- Closes the open top of a drone's cast nose frame, 88 mm deep, and carries its avionics. Datum: the aircraft's centre, x right, y forward.
- Frame rim: corners (±214, 177), (±220.5, 208.5), (±168.5, 359.5), (±46, 359.5), (±46, 390.5).
- M4 threads in the frame: (±40, 181), (±169, 181), (±110, 355.5), (±31, 383), (±189, 277.1), (±209.1, 218.5).
- Each arm's moment reaches the top through the two threads nearest it, of the last three pairs: 137 N m at the sides, 80 N m at the nose.
- Above: hood screws M4 (±186, 200), (±150, 335); antenna studs M12 (±152, 222); two modules on M3 mounts, 74 × 60 mm apart round (±78, 243); radio, M3 (±24, 225), with jacks below at y 210 and 240; radar, M3 (±29, 346).
- Leads rise near (±80, 329), in front of the radio, and at (150, 292). Rubber edging, 0.8 mm thick, keeps them off the windows' cut edges.
- Under a hood that seals only on a gasket, 5 mm wide, round modules, radio and radar: its middle line has the corners (±125.5, 190), (±125.5, 348), (±51, 348), (±34, 369), and no hole or window may cut it. Outside it the lid gets wet.
- 20,000 a year.

This lid is also structure: it turns an open casting into a box. An arm's 137 N m over 88 mm of depth pushes on it with up to 1.6 kN, or 0.8 kN at each of two screws. In 2 mm sheet an M4 screw bears on 8 mm², so about 97 MPa, which 5052-H32 takes. The twelve frame holes are only 4.2 mm, so the screws bear after 0.1 mm of slip.

The part is flat, so one press tool blanks outline, holes and windows. The edge overhangs the rim by about 1 to 2 mm.

Threads in 2 mm sheet would be weak. The hood's holes are 5.4 mm and those of modules and radar 4.2 mm, for pressed-in nuts and standoffs.

A 30 × 96 mm window serves the radio's jacks and front leads, two of 80 × 28 mm pass the module leads, and a 16 mm hole takes a grommet. Two further windows, 56 × 60 mm, lie under the modules. The sheet is anodised.

The part in CadQuery (millimetres):

```python
"""Deck."""

import cadquery as cq


def four(x, y):
    return [(x, y), (-x, y), (-x, -y), (x, -y)]


def both_sides(half):
    """The right half of an outline or pattern, from rear to front, and its mirror image."""
    return [*half, *((-x, *rest) for x, *rest in reversed(half))]


SIDE_X, SIDE_Y, END_Y = 946, 505, 860  # rotor axes
SWEEP = 19  # of the side arms, from x
SIDE_ARM, END_ARM = 750, 437  # from the fold's stop face to the rotor's axis
SIDES = (1, -1)
CLEAR = {3: 3.4, 4: 4.5, 5: 5.5, 6: 6.6}  # clearance holes, ISO 273
WINDOW_X = 78
WINDOW_Y = 243
ANTENNAS = both_sides([(152, 222)])
ANTENNA_STUD = 12  # its hole and nut pass the lead's SMA plug
HOOD_SCREWS = both_sides([(186, 200), (150, 335)])
KNUCKLE_L = 28
FRONT_WALL_Y = 177
DECK_T, DECK_HOLE = 2, 4.2  # a deck closes each casting into a box, which carries the arms' moments; its screws bear in close holes, and flange sealant closes the joint
FRONT_LUGS = both_sides([(40, FRONT_WALL_Y + 4), (169, FRONT_WALL_Y + 4), (110, 355.5)])
PAD_BOSS_IN = 12
PAD_BOSS_OUT = 31
DECK = both_sides([(215, FRONT_WALL_Y - 2, 10), (222, 208.5, 8), (170, 361.5, 14), (47, 361.5, 6), (47, 392, 6)])
WINDOW_R = 8
DECK_WINDOWS = [  # width, length, centre
    (30, 96, (0, 246)),
    *((80, 28, at) for at in both_sides([(80, 329)])),
    *((56, 60, (side * WINDOW_X, WINDOW_Y)) for side in SIDES),
]
DECK_GROMMET = (150, 292)
MODULE_SCREWS = four(37, 30)
UP_RADAR_Y = 346
UP_RADAR_SCREWS = both_sides([(29, 0)])
RADIO_AT, RADIO_SCREWS = (0, 225), both_sides([(24, 0)])
CLINCH_D, STANDOFF_D = 5.4, 4.2


def shifted(pattern, at):
    return [(x + at[0], y + at[1]) for x, y in pattern]


def pad_bosses(x, y, heading, arm_length):
    """The pair of bosses inboard of an arm's fold, from its rotor's axis and heading."""
    rotor = cq.Location((x, y, 0), (0, 0, 1), heading)
    return [
        (rotor * cq.Location((-arm_length - KNUCKLE_L - PAD_BOSS_IN, side * PAD_BOSS_OUT, 0))).toTuple()[0][:2]
        for side in SIDES
    ]


deck_screws = [
    *FRONT_LUGS,
    *pad_bosses(0, END_Y, 90, END_ARM),
    *pad_bosses(-SIDE_X, SIDE_Y, 180 - SWEEP, SIDE_ARM),
    *pad_bosses(SIDE_X, SIDE_Y, SWEEP, SIDE_ARM),
]
module_feet = both_sides(shifted(MODULE_SCREWS, (WINDOW_X, WINDOW_Y)))
deck_standoffs = shifted(UP_RADAR_SCREWS, (0, UP_RADAR_Y))

# Plate with rounded corners
deck = cq.Workplane("XY").polyline([(x, y) for x, y, _ in DECK]).close().extrude(DECK_T)
for x, y, radius in DECK:
    deck = deck.edges(cq.selectors.NearestToPointSelector((x, y, DECK_T / 2))).fillet(radius)

# Screw, stud and grommet holes
deck = (
    deck.faces(">Z").workplane(origin=(0, 0, 0))
    .pushPoints(deck_screws).hole(DECK_HOLE)
    .pushPoints(HOOD_SCREWS).hole(CLINCH_D)
    .pushPoints(ANTENNAS).hole(ANTENNA_STUD + 0.2)
    .pushPoints([DECK_GROMMET]).hole(16)
    .pushPoints(module_feet + deck_standoffs).hole(STANDOFF_D)
    .pushPoints(shifted(RADIO_SCREWS, RADIO_AT)).hole(CLEAR[3])
)

# Windows
for width, length, at in DECK_WINDOWS:
    window = cq.Workplane("XY").center(*at).rect(width, length).extrude(DECK_T).edges("|Z").fillet(WINDOW_R)
    deck = deck.cut(window)

result = deck
```
